Hold a mapping camera down on the plywood floor of a survey drone, lens through the floor, so that it neither shifts nor rattles at 4 g (8 N for the 200 g the bay is rated for). The body is 56 mm across, 44 mm along and 34 mm high, its lead leaves one 44 mm side 22 mm above the floor, and the floor offers M3 threads at 72 × 30 mm round the lens axis. A frame stands 32 mm behind that axis, the battery 27 mm ahead of it and a plug 50 mm above the floor, and the camera must come out upward through a hatch 100 mm wide; 50 a year.

Only 27 mm lie between the lens axis and the battery, and half the camera takes 22 of them. The cage's wall is therefore thin, 1.6 mm with 0.3 mm of play, which puts its front face 23.9 mm from the axis. I sinter it in PA12, which makes the open box in one piece without tools.

There is no room for lugs fore and aft, so four 3 mm thick ears stand out at the foot of the sides, 82 mm overall, each with a 3.4 mm hole. That still passes the hatch.

The top keeps only a 6 mm rim. Between it and the camera is 2 mm of height for a 3 mm foam pad; squeezed by a third, it presses the camera onto the floor and takes up the scatter of both parts.

All four sides are open in the middle, which saves weight and lets the lead out. The corners remain as posts.

The model, in FreeCAD:

```python
"""Camera cage. Holds the camera down on the battery tray."""

import FreeCAD as App
import Part
from FreeCAD import Vector

SIDES = (1, -1)  # right, left
M3_CLEAR = 3.4
PLY, SLOT_PLAY = 3, 0.3
CAMERA = (56, 44, 34)
CAGE_WALL = 1.6
CAGE_SCREWS = (72, 30)
CAGE_RIM, PAD_T, PAD_ROOM = 6, 3, 2  # the foam is squeezed by a third


def corners(width, length):
    return [(i * width / 2, j * length / 2) for j in SIDES for i in SIDES]


def block(x0, x1, y0, y1, z0, z1):
    return Part.makeBox(x1 - x0, y1 - y0, z1 - z0, Vector(x0, y0, z0))


def patch(x0, x1, y0, y1, z0, z1, r):
    box = block(x0, x1, y0, y1, z0, z1)
    return box.makeFillet(r, [e for e in box.Edges if e.BoundBox.ZLength > 1])


def rounded(width, length, height, r):
    return patch(-width / 2, width / 2, -length / 2, length / 2, 0, height, r)


def slot(y, overall, width, height):
    r = width / 2
    x = overall / 2 - r
    edges = [
        Part.LineSegment(Vector(-x, y - r, 0), Vector(x, y - r, 0)).toShape(),
        Part.Arc(Vector(x, y - r, 0), Vector(x + r, y, 0), Vector(x, y + r, 0)).toShape(),
        Part.LineSegment(Vector(x, y + r, 0), Vector(-x, y + r, 0)).toShape(),
        Part.Arc(Vector(-x, y + r, 0), Vector(-x - r, y, 0), Vector(-x, y - r, 0)).toShape(),
    ]
    return Part.Face(Part.Wire(edges)).extrude(Vector(0, 0, height))


width, length, height = CAMERA
cage = rounded(width + 2 * (CAGE_WALL + SLOT_PLAY), length + 2 * (CAGE_WALL + SLOT_PLAY), height + PAD_ROOM + CAGE_WALL, 4)
cage = cage.multiFuse([slot(j * CAGE_SCREWS[1] / 2, CAGE_SCREWS[0] + 10, 10, PLY) for j in SIDES]).removeSplitter()
cage = cage.cut(rounded(width + 2 * SLOT_PLAY, length + 2 * SLOT_PLAY, height + PAD_ROOM, 2.2))
cage = cage.cut(patch(CAGE_RIM - width / 2, width / 2 - CAGE_RIM, CAGE_RIM - length / 2, length / 2 - CAGE_RIM, 0, height + 2 * PAD_T, 4))
cage = cage.cut(block(-width / 2 + 7, width / 2 - 7, -length, length, 6, height - 5))
cage = cage.cut(block(-width, width, -length / 2 + 7, length / 2 - 7, 8, height - 5))
for x, y in corners(*CAGE_SCREWS):
    cage = cage.cut(Part.makeCylinder(M3_CLEAR / 2, PLY + 2, Vector(x, y, -1)))

result = cage.removeSplitter()
Part.show(result)
```
